- Links the shaft of a servo motor to the flat spring that carries its holding brake's armature. Datum: rear face of a shim on the shaft; distances run back from it.
- Shaft: 12.03 mm ground seat, which starts 1 mm back, after a cone of 12.6 mm at the datum.
- Flat spring: 35 mm outside, 23 mm inside, lying 10.65 mm back. Three 2 mm rivets hold it at 14.5 mm radius.
- Between the rivets, at the same radius, three screw heads stand forward from the spring: 4 mm in diameter, up to 1.6 mm high with the brake open. They move 0.2 mm with the armature.
- Room: a 25 mm resin bore for the first 6.4 mm, then at least 38 mm in diameter.
- Loads: 1 Nm holding torque; 82 N axial pull from the spring.
- The brake's gap is only 0.2 mm, so the spring must lie square to the shaft.
- Dry interior, up to 8,000 rpm. 10,000 a year.

The spring needs support out to 35 mm, but the first 6.4 mm of the way is a 25 mm bore. So the hub is a slim sleeve with a flange at its rear end, turned from free-cutting steel and blackened.

- **Sleeve:** 18 mm outside, 3.5 mm clear of the resin. Its 10.65 mm length sets the spring's place from the shim.
- **Bore:** 12 mm, a 0.03 mm press fit. A chamfer 1.4 mm long at the front clears the shaft's cone and leads the hub on.
- **Flange:** 36 mm in diameter and 2 mm thick, so it backs the spring out to its rim. Its front face stays 2.25 mm behind the resin.
- **Squareness:** bore and spring face are finished in one chucking. A face out by 0.1 mm would use up half the brake's gap.
- **Holes:** three of 2.1 mm for the rivets, which carry 1/(3 × 0.0145) = 23 N each from the torque. Three of 4.5 mm between them let the 4 mm screw heads move freely.

The model, in FreeCAD:

```python
"""Brake hub."""

import math

import FreeCAD as App
import Part
from FreeCAD import Vector

STACK_AT = 31
REAR_BEARING_AT = 156
STACK = 75
GLUE = 0.05
HUB_SEAT = 12
RING_T = 3
SHIM_AT = STACK_AT + STACK + RING_T
SHIM_T = 1
STROKE = 0.2
HUB_D, HUB_FLANGE_D, HUB_T, ARMATURE_T = 18, 36, 2, 3.5
LEAF_T = 0.45
RIVET_R = 14.5
RIVET_D = 2
HEAD_ROOM = 4.5
LINING_T = 1.5
BRAKE_COIL_L = 20
POLE_FLOOR = 2.5
BRAKE_MAGNET_T = 3
POLE_FLANGE = 3.5
BRAKE_PLAY = 0.3
COIL_ROOM = LINING_T + BRAKE_COIL_L + 2 * BRAKE_PLAY
BUSH_L = POLE_FLOOR + BRAKE_MAGNET_T + 2 * GLUE
BRAKE_L = COIL_ROOM + BUSH_L + POLE_FLANGE  # length of the brake's fixed part, behind the armature
POLES_AT = REAR_BEARING_AT - BRAKE_L
ARMATURE_AT = POLES_AT - ARMATURE_T
LEAF_AT = ARMATURE_AT - STROKE - LEAF_T
HUB_AT = SHIM_AT + SHIM_T
HUB_L = LEAF_AT - HUB_AT


def polar(r, angle):
    return r * math.cos(math.radians(angle)), r * math.sin(math.radians(angle))


HUB_RIVETS = [polar(RIVET_R, 120 * k) for k in range(3)]
ARMATURE_SCREWS = [polar(RIVET_R, 60 + 120 * k) for k in range(3)]
HUB_MOUTH = [(HUB_SEAT / 2 + 0.7, 0), (HUB_SEAT / 2, 1.4)]


def spun(outline):
    """An outline of (radius, z) turned about z."""
    points = [Vector(r, 0, z) for r, z in outline]
    face = Part.Face(Part.makePolygon(points + points[:1]))
    return face.revolve(Vector(0, 0, 0), Vector(0, 0, 1), 360)


def holes(places, d, z0, z1):
    return [Part.makeCylinder(d / 2, z1 - z0, Vector(x, y, z0)) for x, y in places]


hub = spun([
    *HUB_MOUTH,
    (HUB_SEAT / 2, HUB_L),
    (HUB_FLANGE_D / 2, HUB_L),
    (HUB_FLANGE_D / 2, HUB_L - HUB_T),
    (HUB_D / 2, HUB_L - HUB_T),
    (HUB_D / 2, 0),
])
hub = hub.cut(holes(HUB_RIVETS, RIVET_D + 0.1, 0, HUB_L))
hub = hub.cut(holes(ARMATURE_SCREWS, HEAD_ROOM, 0, HUB_L))

result = hub
Part.show(result)
```
